We need the fixed pipe that leads the cables up through the robot's turning base joint and keeps the gear oil away from them. Take heights from the top face of the base's deck.

- The deck is 30 mm thick and has a 90 mm bore, H8.
- A lip seal for a 90 mm shaft turns round the pipe between 152 and 164 mm. It swings ±170° at up to 100°/s.
- The joint's parts leave 112 mm clear round the pipe, and 102 mm from 145 mm upward. Nothing may stand higher than 165 mm.
- The cables tie to a 40 mm bundle, but must lie loose here and twist.

There is oil outside and air inside. The pipe carries no load beyond the seal's drag. 3,000 a year.

The seal fixes the outside at 90 mm and the cables want the largest bore, so the wall is 5 mm and the bore 80. That is twice the tied bundle, and leaves it room to twist.

I turn it from C45 tube. C45 can be hardened where the lip runs, and that band is then ground.

The lower 30 mm is 90.08 across and is pressed into the deck, which holds the sleeve without screws in the oil space. A collar 98 across and 4 high stops the press at the right depth and still clears the 112 mm bore. The top ends at 164 mm, level with the seal and 1 mm under the limit. Both ends of the bore have 2 mm chamfers, so that moving cables don't meet a sharp edge.

The seal slides on over the top end, and its lip is narrower than 90 mm until the pipe stretches it. A chamfer of 0.8 mm at 45° would leave the end 88.4 mm across, and the lip could catch there and be cut. So the outside ends in a smooth cone at 30° to the axis, from 90 mm down to 85.5 mm over the top 3.9 mm. The cone starts at 160.1 mm, clear above the lip's track at about 155 mm, and leaves a flat 0.75 mm wide round the bore's chamfer.

The part in build123d (millimetres):

```python
"""Base sleeve."""

import math
from typing import NamedTuple
from build123d import *

LEAD_IN = 0.6
DECK_UNDER = 165
DECK_SEAT = 195
SLEEVE_D, SLEEVE_BORE = 90, 80
LIP_CONE_D, LIP_CONE_L = 85.5, 3.9  # the top end is a cone at 30 degrees to the axis, over which the seal's lip slides on uncut
WELL_Z = 360
X, Y, Z = Vector(1, 0, 0), Vector(0, 1, 0), Vector(0, 0, 1)
CUT = Mode.SUBTRACT


def polar(r, angle, centre=(0, 0)):
    return centre[0] + r * math.cos(math.radians(angle)), centre[1] + r * math.sin(math.radians(angle))


def corners(w, h, r=0, centre=(0, 0)):
    return [(centre[0] + i * w / 2, centre[1] + j * h / 2, r) for i, j in ((-1, -1), (1, -1), (1, 1), (-1, 1))]


def spot(axis, level, at=(0, 0)):
    """The point at a level along X, Y or Z; at gives its other two coordinates in their order."""
    return Vector(level, at[0], at[1]) if abs(axis.X) else Vector(at[0], level, at[1]) if abs(axis.Y) else Vector(at[0], at[1], level)


def seen_along(axis, point):
    return [v for v, w in zip(point, axis) if not w]


def facing(origin, way, across=None):
    return Plane(origin, x_dir=across or (Y if abs(way.X) > 1e-6 and abs(way.Y) < 1e-6 else X if abs(way.X) < 1e-6 else Z), z_dir=way).location


def outline(points, to_space):
    """A closed wire through corners (u, v) or (u, v, radius)."""
    places, runs = [to_space(p) for p in points], []
    for k, p in enumerate(places):
        r = points[k][2] if len(points[k]) > 2 else 0
        a, b = (places[k - 1] - p).normalized(), (places[(k + 1) % len(places)] - p).normalized()
        half = math.radians(a.get_angle(b)) / 2
        runs.append([p + a * (r / math.tan(half)), p + (a + b).normalized() * (r / math.sin(half) - r), p + b * (r / math.tan(half))] if r else [p])
    return chained(runs)


def chained(runs):
    edges = []
    for run, after in zip(runs, runs[1:] + runs[:1]):
        edges += [Edge.make_three_point_arc(*run)] if len(run) == 3 else []
        edges += [Edge.make_line(run[-1], after[0])] if (run[-1] - after[0]).length > 1e-5 else []
    return Wire(edges)


def shape(axis, level, points):
    return outline(points, lambda p: spot(axis, level, p))


def belt_wire(axis, level, circles, inset=0):
    """The wire of a belt round circles (u, v, radius), listed anticlockwise."""
    leaves = [math.degrees(math.atan2(b[1] - a[1], b[0] - a[0]) - math.acos((a[2] - b[2]) / math.dist(a[:2], b[:2]))) for a, b in zip(circles, circles[1:] + circles[:1])]
    return chained([[spot(axis, level, polar(c[2] - inset, leaves[k - 1] + f * ((leaves[k] - leaves[k - 1]) % 360), c)) for f in (0, 0.5, 1)] for k, c in enumerate(circles)])


def turned(profile, axis=Z, at=(0, 0)):
    return Solid.revolve(Face(outline(profile, lambda p: spot(axis, p[1], (at[0], at[1] - p[0])))), 360, Axis(spot(axis, 0, at), axis))


def turn(profile, axis=Z, at=(0, 0), **how):
    """Revolves corners (radius, level) or (radius, level, fillet)."""
    add(turned(profile, axis, at), **how)


def tube(bore, outside, low, high, edge=0):
    r, s = bore / 2, outside / 2
    return [(r, low), (s - edge, low), (s, low + edge), (s, high - edge), (s - edge, high), (r, high)] if edge else [(r, low), (s, low), (s, high), (r, high)]


class Seat(NamedTuple):
    """A milled face or bore: the middle of its floor, its open side, its diameter, (width, height, radius) or the circles that it wraps, and its depth."""
    at: Vector
    way: Vector
    size: object
    deep: float
    kind: str = "face"  # face, fit (with a lead-in), line (a fit that is bored from the far side, with the bore there), slot (as wide as its cutter), or back (cut from behind, through the bore)

    def solid(self):
        if isinstance(self.size, (tuple, list)):
            level = self.at.dot(self.way) * sum(self.way)
            floor = belt_wire(self.way, level, self.size) if isinstance(self.size, list) else shape(self.way, level, corners(*self.size, seen_along(self.way, self.at)))
            return Solid.extrude(Face(floor), self.way * self.deep)
        r, h, lead = self.size / 2, self.deep, LEAD_IN * (self.kind in ("fit", "line"))
        return facing(self.at, self.way) * turned([(0, 0), (r, 0), *([(r, h - lead)] if lead else []), (r + lead, h), (0, h)])


def machine(cuts):
    """Cuts the seats one by one, then the counterbores, then the holes."""
    for cut in cuts:
        if isinstance(cut, Seat):
            add(cut.solid(), mode=CUT)
    for kinds in (("flat",), ("drill", "ream"), ("tap",)):
        holes = [cut.solid() for cut in cuts if cut.kind in kinds]
        if holes:
            add(holes, mode=CUT)


def solid_of(line):
    """The profile between a line and the axis."""
    return [(0, line[0][1]), *line, (0, line[-1][1])]


class Round(NamedTuple):
    outside: list
    bores: tuple = ()
    cuts: tuple = ()
    grooves: tuple = ()  # in the outside: diameter, from, to


def steps(*parts, edge=0.8):
    """The outside line through (diameter, from, to), with a lead-in at each end."""
    line = [(d / 2, z) for d, low, high in parts for z in (low, high)]
    (r0, z0), (r1, z1) = line[0], line[-1]
    return [(r0 - edge, z0), (r0, z0 + abs(edge)), *line[1:-1], (r1, z1 - abs(edge)), (r1 - edge, z1)]


def groove(d, low, high):
    turn(tube(d, 2 * d, low, high), mode=CUT)


BASE_SLEEVE = Round([*steps((SLEEVE_D + 0.08, DECK_UNDER - DECK_SEAT, 0), (SLEEVE_D + 8, 0, 4), (SLEEVE_D, 4, WELL_Z - DECK_SEAT - 1))[:-2],
                     (SLEEVE_D / 2, WELL_Z - DECK_SEAT - 1 - LIP_CONE_L), (LIP_CONE_D / 2, WELL_Z - DECK_SEAT - 1)],
                    [steps((SLEEVE_BORE, DECK_UNDER - DECK_SEAT, WELL_Z - DECK_SEAT - 1), edge=-2)])
piece = BASE_SLEEVE

with BuildPart() as part:
    turn(solid_of(piece.outside))
    for line in piece.bores:
        turn(solid_of(line), mode=CUT)
    for size in piece.grooves:
        groove(*size)
    machine(piece.cuts)

result = part.part
```
